A chiller's front grille, 1.2 mm steel sheet, tilts off two magnets when the user pulls at an opening 135 mm wide and 22 mm high with up to 19 N. This part closes the lower part of that opening from behind and gives the fingers a recess from which they hook the opening's upper edge. From the opening's lower edge on the grille's rear face, a magnet rail begins 26 mm up, and a fixed baffle stands 28.6 mm back; the grille is vacuumed and wiped in use, and 1,500 are made a year.

Fingers need a slope that leads them in and free space behind the upper edge. The back wall starts at the opening's lower edge and leans back at 30°. After 15 mm of slope it ends 13 mm up and 7.5 mm deep. That leaves 11.7 mm, measured diagonally, between its end and the upper edge for the fingertips, and keeps the part well in front of the baffle.

Two cheeks fold forward from the wall and are trimmed to the grille's rear face, so they close the sides. They stand 135 mm apart inside, flush with the ends of the opening.

The piece is laser cut and bent from the same 1.21 mm mild steel as the grille, so the two weld together and are powder coated as one. The wall's lower corners are relieved beside the bends, and each cheek has a 2 mm hole.

CAD program (CadQuery, mm):

```python
"""Pull."""

import cadquery as cq

SHEET = 1.21
PULL_W = 135
PULL_H = 22
PULL_SLOPE = 30

half = PULL_W / 2 + SHEET

inside = (
    cq.Workplane("XY", origin=(0, -16, 3))
    .box(2 * (half - SHEET), 16, 21, centered=(True, False, False))
    .edges("|Z and >Y")
    .fillet(SHEET)
)
plate = cq.Workplane("XY").box(2 * (half - 3), SHEET, 15, centered=(True, False, False))
notch = cq.Workplane("XY", origin=(0, -2.5, 15)).box(2 * half, 4.5, 9, centered=(True, False, False))
envelope = cq.Workplane("XY", origin=(0, 0, -2)).box(2 * half, 20, PULL_H + 2, centered=(True, False, False))
rod = cq.Workplane("YZ").center(3, 18).circle(2 / 2).extrude(half, both=True)

result = (
    cq.Workplane("XY", origin=(0, -16, 3))
    .box(2 * half, 16 + SHEET, 21, centered=(True, False, False))
    .edges("|Z and >Y")
    .fillet(2 * SHEET)
    .cut(inside)
    .union(plate)
    .cut(notch)
    .rotate((0, 0, 0), (1, 0, 0), -PULL_SLOPE)
    .intersect(envelope)
    .cut(rod)
)
```
